We need a liner for the cable way up the middle of a robot's base, 1,500 a year. About 50 loose wires and six 3.6 mm cables run through it and twist 165° each way, so they must not touch steel or a sharp edge. Leave them at least 28 mm clear.

Datum is the underside of the base's deck, on the axis, up positive. A fixed steel pipe of 37 mm bore rises from the deck to 134. The turning turret's floor is at 133, and the wires should leave the liner above both, but below 145. An O-ring groove in the deck's underside, 48.4 mm across at its mouth, must be covered and pressed shut, since gear grease lies behind it. Three M4 threads are in the deck on a 62 mm circle. A bracket stands 39.5 mm from the axis below the deck.

Wires rub here all day, so I choose acetal, which is slippery and turns cleanly. The piece is round apart from its screw holes, so it is a lathe job.

The tube is 36.6 mm outside, which slides into the 37 mm pipe with 0.2 mm all round. A 31 mm bore gives the wires more than the 28 mm asked and leaves a 2.8 mm wall. Overall it is 142 mm long. Of that, 5 mm is the flange under the deck, so the top ends at 137, above the pipe and the turret's floor. The ends of the bore are chamfered 0.5 mm where the wires pass.

The flange is 76 mm across. That covers the O-ring groove, takes three 4.5 mm holes on the 62 mm circle and stays 1.5 mm clear of the bracket.

The part in FreeCAD (millimetres):

```python
"""J1 cable tube. z = 0 is the underside of its flange, 5 mm below the underside of the deck; z points up."""

import math
import FreeCAD as App
import Part
from FreeCAD import Vector

CLEAR = {3: 3.4, 4: 4.5, 5: 5.5, 6: 6.6, 8: 9, 10: 11, 12: 13.5, 14: 15.5}
LEAD_IN = 0.5


def polar(r, angle, x=0, y=0):
    return x + r * math.cos(math.radians(angle)), y + r * math.sin(math.radians(angle))


def circle(d, count, first=0):
    return [polar(d / 2, first + 360 * k / count) for k in range(count)]


TUBE_1 = [(76, 5), (36.6, 142)]  # (diameter, up to z); it lines the pipe and stands proud of the turret's floor
TUBE_1_BORE = 31
TUBE_1_HOLES = circle(62, 3, 60)

(flange_d, flange_top), (tube_d, tube_top) = TUBE_1
flange = Part.makeCylinder(flange_d / 2, flange_top)
tube = Part.makeCylinder(tube_d / 2, tube_top - flange_top, Vector(0, 0, flange_top))
bore = Part.makeCylinder(TUBE_1_BORE / 2, tube_top + 2, Vector(0, 0, -1))
part = flange.fuse(tube).removeSplitter().cut(bore)

# every rim is chamfered, but not the inner corner between tube and flange
rims = [
    e for e in part.Edges
    if isinstance(e.Curve, Part.Circle)
    and not (abs(e.CenterOfMass.z - flange_top) < 0.01 and abs(e.Curve.Radius - tube_d / 2) < 0.01)
]
part = part.makeChamfer(LEAD_IN, rims)

holes = [Part.makeCylinder(CLEAR[4] / 2, flange_top + 2, Vector(x, y, -1)) for x, y in TUBE_1_HOLES]
part = part.cut(holes)

result = part
Part.show(result)
```
